Round a robot's column of six glass ultraviolet tubes, 19 mm across and centred at 86 mm radius, six of these parts, 1,800 a year, stand upright midway between the tubes at 108 mm radius and keep knocks of up to 20 N off the glass. Each reaches between two end flanges whose facing sides are 1,249 mm apart: the lower has an M4 thread, the upper a 4.5 mm hole for an M4 screw from above. They stand in the lamps' light, should shade little of it, and a cover with 9 mm holes is slid along them during assembly.

Light and guard pull opposite ways: a thick rod shades the room, a thin one bends. I take 8 mm stainless 304, which passes the cover's holes and needs no coating that the lamps could age.

At mid-length 20 N bends it by about 21 mm and stresses it to 124 MPa, so it springs back. It stands midway between two tubes, so even bent straight inward it passes them with some 31 mm to spare. It stops a light knock that lands on the rod itself; it will not bear a person's weight.

From the front the tubes are not guarded: each looks out through the 100 mm between two rods, only 2 mm behind a straight edge laid across them, so an elbow or a trolley's corner strikes the glass first. The rods alone can't prevent that, so I ask the column's designer for a grid in front of each tube, 1,230 mm tall. It snaps onto the two rods from outside once the cover is down, stands on that cover, and comes off to change the tube. It has upright 3 mm stainless wires 25 mm apart, on cross wires of the same size every 100 mm, bowed out so that their inner side lies at 120 mm radius.

That is 24 mm clear of the glass. 20 N shared by two rods bends them by about 10 mm, and a trolley's square corner reaches some 10 mm in between the uprights, which leaves about 4 mm. With uprights 40 mm apart the corner would reach 18 mm in and strike the glass. The price is light: the wires shade some 15% of what a tube sends outward (3 mm in 25, and 3 mm in 100). Each grid weighs about 0.4 kg.

Each rod carries the hooks of two grids, so a grid's left hooks sit at other heights than its right ones. They grip the plain 8 mm rod, which needs no groove or hole for them. The model below holds only the rod; until the grids are on, the tubes stay open to knocks from the front.

It is sawn from cold-drawn bar, then drilled and tapped M4, 16 mm deep, at both ends. A stud joins it to the lower flange. At 1,248.5 mm it is 0.5 mm shorter than the gap, so the upper screw draws it taut and it never props the upper flange off its seat.

CAD program (CadQuery, mm):

```python
"""Guard rod."""

import cadquery as cq

PITCH = {3: 0.5, 4: 0.7, 5: 0.8, 6: 1, 8: 1.25}
LAMP_L = 1199
HOLDER_PROUD = 11
ROD_D = 8
ROD_THREAD = 16
ROD_GAP = 0.5
FOOT_FACE = 403
HEAD_FACE = FOOT_FACE + LAMP_L + 2 * HOLDER_PROUD
END_T = 20
END_FLANGE = 6
FOOT_BACK, HEAD_BACK = FOOT_FACE - END_T, HEAD_FACE + END_T
ROD_Z = FOOT_BACK + END_FLANGE
ROD_L = HEAD_BACK - END_FLANGE - ROD_GAP - ROD_Z


def tapped(d, depth):
    """The section of a blind tapped hole that runs down from z = 0, with the drill's point."""
    core, deep = (d - PITCH[d]) / 2, depth + 3 * PITCH[d]
    return [(0, 0), (d / 2, 0), (d / 2, -depth), (core, -depth), (core, -deep), (0, -deep - 0.6 * core)]


def blind_thread(d, depth):
    return cq.Workplane("XZ").polyline(tapped(d, depth)).close().revolve(360, (0, 0), (0, 1))


hole = blind_thread(4, ROD_THREAD)

rod = (
    cq.Workplane("XY")
    .circle(ROD_D / 2)
    .extrude(ROD_L)
    .cut(hole.rotate((0, 0, 0), (1, 0, 0), 180))
    .cut(hole.translate((0, 0, ROD_L)))
)

result = rod
```
